Weight plates hang on horizontal storage sleeves, and something must stop them creeping off when the rack is knocked. It should go on and off with one hand, without tools, and hold at any point along the sleeve, because the stack varies.

The sleeve is smooth polypropylene, 50 mm across and 210 mm long, with a bevelled free end. The plates' bore is 50.4 mm, so the part has to bear on the face of the outermost plate. It should take up no more than 25 mm of the sleeve's length. The garage may be damp. Holding force will be proved by test. Each rack has four sleeves, so we need 20,000 a year.

A coil of spring wire grips a smooth sleeve anywhere and is a single piece. I use 4 mm wire in about three turns, 18 mm wide along the sleeve.

The coil is wound to a bore of 48.4 mm, 1.6 mm under the sleeve, so it always presses inward. Its two legs cross past each other before they stand out. Squeezing them together therefore opens the coil, and letting go closes it.

On the sleeve, the legs stand about 54 degrees apart and run straight to 90 mm from the sleeve's axis, where they are about 82 mm apart between centres, within a hand's span. Off the sleeve the coil closes and they spread to about 88 degrees, 125 mm apart at the same reach; a small hand can take them nearer the coil, where they are 97 mm apart at 70 mm from the axis. The model shows the clip nearly as it sits on the sleeve, with a bore of 49.7 mm and the legs 60 degrees apart, so the wire former must be set to the free sizes, 48.4 mm and 88 degrees, and not to the model. Each leg then doubles back for 32 mm through a 7 mm radius loop. That gives the palm and fingers a broad handle and leaves no cut wire end pointing outward.

A wire former makes it in one run. Zinc plating protects it from damp, and baking afterwards guards the hard wire against hydrogen cracking.

The model, in FreeCAD:

```python
"""Spring clip, drawn as it sits on the sleeve. It is wound to a smaller bore, with its legs further apart."""

import FreeCAD as App
import Part
from FreeCAD import Vector
from math import asin, cos, degrees, radians, sin

SLEEVE_D = 50
WIRE_D, CLIP_TURNS, CLIP_PITCH, CLIP_BEND_R = 4, 3, 4.5, 10
CLIP_SPREAD = 60
CLIP_REACH = 90
CLIP_LOOP_R, CLIP_RETURN = 7, 32  # each leg doubles back as a handle, across the coil's width
COIL_BITE = 0.3  # the coil is drawn this much under the sleeve that it presses on
COIL_R = (SLEEVE_D - COIL_BITE + WIRE_D) / 2
CLIP_LEAD = degrees(asin(CLIP_BEND_R / (COIL_R + CLIP_BEND_R)))  # from the coil's end to its leg
CLIP_WRAP = 360 * CLIP_TURNS + CLIP_SPREAD - 2 * CLIP_LEAD
CLIP_LEG = CLIP_REACH - (COIL_R + CLIP_BEND_R) * cos(radians(CLIP_LEAD))


def clip_path():
    """Centre line of a spring clip. Its legs have passed each other, so squeezing them opens the coil."""
    height = CLIP_PITCH * CLIP_WRAP / 360
    helix = Part.makeHelix(CLIP_PITCH, height, COIL_R, 0, True)
    helix.translate(Vector(0, 0, -height / 2))
    helix.rotate(Vector(0, 0, 0), Vector(0, 0, 1), CLIP_SPREAD / 2 - CLIP_LEAD)
    coil = helix.Edges[0]
    lead = radians(CLIP_LEAD)
    half = (radians(90) + lead) / 2  # halfway round the bend
    legs = []
    for end, sign in ((coil.FirstParameter, -1), (coil.LastParameter, 1)):
        start = coil.valueAt(end)
        tangent = coil.tangentAt(end) * sign
        x_dir = Vector(tangent.x, tangent.y, 0).normalize()
        y_dir = Vector(0, 0, sign).cross(x_dir)
        bend_mid = start + x_dir * (CLIP_BEND_R * cos(half)) + y_dir * (CLIP_BEND_R * (1 - sin(half)))
        bend_end = start + x_dir * (CLIP_BEND_R * cos(lead)) + y_dir * (CLIP_BEND_R * (1 - sin(lead)))
        way = x_dir * sin(lead) + y_dir * cos(lead)
        across = Vector(0, 0, -sign * 2 * CLIP_LOOP_R)
        tip = bend_end + way * CLIP_LEG
        loop_mid = tip + across * 0.5 + way * CLIP_LOOP_R
        legs.append([
            Part.Arc(start, bend_mid, bend_end).toShape(),
            Part.makeLine(bend_end, tip),
            Part.Arc(tip, loop_mid, tip + across).toShape(),
            Part.makeLine(tip + across, tip + across - way * CLIP_RETURN),
        ])
    return coil, legs


coil, legs = clip_path()
path = Part.Wire([*legs[0][::-1], coil, *legs[1]])
handle = legs[0][-1]
handle_end = handle.LastParameter
profile = Part.Wire([Part.makeCircle(WIRE_D / 2, handle.valueAt(handle_end), handle.tangentAt(handle_end))])
clip = path.makePipeShell([profile], True, False)

result = clip
Part.show(result)
```
